Needed: a cover for the terminal box on top of an industrial motor, where people lean, drop tools and splash coolant.

- Box: 244 × 174 mm outside at the rim.
- Four M5 threads at ±84 and ±78 mm from the centre, in round stops 9 mm across that stand 2 mm above the rim.
- A soft seal, 3 mm thick when free, lies between lid and rim inside the outline.
- Cable glands on one short side come up to 10.3 mm below the rim and stand out from the wall.
- A rating plate of 100 × 60 mm goes on top.
- The lid must be earthed through its fixings, with no wire to forget.
- IP44 together with the seal.
- 1,200 a year.

A flat cover that takes knocks and must conduct is a job for steel sheet: 2 mm DC01, laser-cut and bent on the brake, with no tool to pay for at this volume.

It measures 250 × 180 mm outside. All four edges are bent down into skirts, which stiffen the sheet between the screws and keep splashes from hitting the seal directly. They clear the box by 1 mm all round. The skirts end 10 mm below the rim, which clears the highest corner of the glands by only 0.3 mm.

The bends have a 2 mm inside radius. Each skirt stops 1 mm short of the next one's bend, so the corners fold without welding. They stay open, as the seal runs inside them.

Four 5.5 mm holes take the M5 screws. The lid is powder-coated with the screws' seats masked, so bare steel meets the screws and earths the lid. The flat top takes the rating plate.

CAD program (CadQuery, mm):

```python
"""Lid, top up. z = 0 is the underside of its sheet, which lies on the stops, 2 mm above the box's rim."""

import cadquery as cq

LID_W, LID_L, LID_T, LID_SKIRT, LID_RADIUS = 250, 180, 2, 14, 2
LID_SCREW_X = 84
LID_SCREW_Y = 78
METRIC = {3: (0.5, 3.4), 4: (0.7, 4.5), 5: (0.8, 5.5), 6: (1, 6.6), 8: (1.25, 9), 10: (1.5, 11), 12: (1.75, 13.5)}


def clearance(d):
    return METRIC[d][1]


LID_SCREWS = [(a * LID_SCREW_X, b * LID_SCREW_Y) for a, b in ((1, 1), (-1, 1), (-1, -1), (1, -1))]
LID_FLAT_W, LID_FLAT_L = LID_W - 2 * (LID_T + LID_RADIUS), LID_L - 2 * (LID_T + LID_RADIUS)
SKIRT_SHORT = 1  # each skirt ends this far from the next one's bend

t, r = LID_T, LID_RADIUS
lid = cq.Workplane("XY").box(LID_FLAT_W, LID_FLAT_L, t, centered=(True, True, False))
for plane, flat, length in (("XZ", LID_FLAT_W / 2, LID_FLAT_L), ("YZ", LID_FLAT_L / 2, LID_FLAT_W)):
    skirt = (
        cq.Workplane(plane)
        .moveTo(flat - 1, 0)
        .lineTo(flat, 0)
        .tangentArcPoint((flat + r, -r), relative=False)
        .lineTo(flat + r, t - LID_SKIRT)
        .lineTo(flat + r + t, t - LID_SKIRT)
        .lineTo(flat + r + t, -r)
        .tangentArcPoint((flat, t), relative=False)
        .lineTo(flat - 1, t)
        .close()
        .extrude(length / 2 - SKIRT_SHORT, both=True)
    )
    lid = lid.union(skirt).union(skirt.rotate((0, 0, 0), (0, 0, 1), 180))

result = (
    lid.faces(">Z")
    .workplane(origin=(0, 0, 0))
    .pushPoints(LID_SCREWS)
    .hole(clearance(5))
)
```
